Please design the cross rib that stiffens a lift-off deck plate above a lead-acid battery. Five go under each plate, 330 mm apart, and we build 100 carts a year, so 500 ribs.

Datum is the middle of the plate's underside. The plate is 10 mm steel, and the rib is welded to its underside. The rib lies across the cart between two beam faces at y ±640. A ledge 30 mm wide stands out from each face, its top 90 mm below the plate; the rib's ends rest there when the plate is lowered in. The battery's insulated poles reach to 101 mm below the plate.

An uneven load may put 34 kN on one rib, spread along its length. The cells give off gas while charging. It rises and must not collect between ribs, but find its way along under the plate.

Strength comes from letting rib and plate work as one section, so the rib is a plain S235 strip on edge, laser-cut, 1,270 x 90 x 20 mm. That leaves 5 mm at each beam for lowering it in and 25 mm of bearing on each ledge. Its lower edge stays 11 mm above the poles.

Between bearing centres, 1,245 mm apart, 34 kN gives 34 × 1.245/8 = 5.3 kN m. With 330 mm of plate as its flange, the section modulus is about 53,000 mm³ and the stress about 100 MPa.

Gas needs a way past. Four notches, 80 mm wide and 25 deep, open the upper edge right against the plate, so no pocket forms above them. They sit at ±160 and ±480 mm, which leaves the middle whole. Cutting them at the top costs little strength, because the plate bridges them and the lower edge, where the tension is, stays unbroken.

CAD program (build123d, mm):

```python
"""Hatch rib, drawn lying flat: x runs across the cart (y in the brief), y points up, with 0 at the plate's underside, and z is the rib's thickness."""

from build123d import *

BEAM_IN = 640
RIB_T = 20
HATCH_RIB_L = 2 * BEAM_IN - 10
HATCH_RIB_H = 90
GAS_NOTCH, GAS_NOTCHES, GAS_PITCH = (80, 25), 4, 320  # in each rib's upper edge, so that no pocket forms under the plate

with BuildPart() as rib:
    with BuildSketch():
        Rectangle(HATCH_RIB_L, HATCH_RIB_H, align=(Align.CENTER, Align.MAX))
        with GridLocations(GAS_PITCH, 0, GAS_NOTCHES, 1):
            RectangleRounded(GAS_NOTCH[0], 2 * GAS_NOTCH[1], GAS_NOTCH[1] - 5, mode=Mode.SUBTRACT)
    extrude(amount=RIB_T)

result = rib.part
```
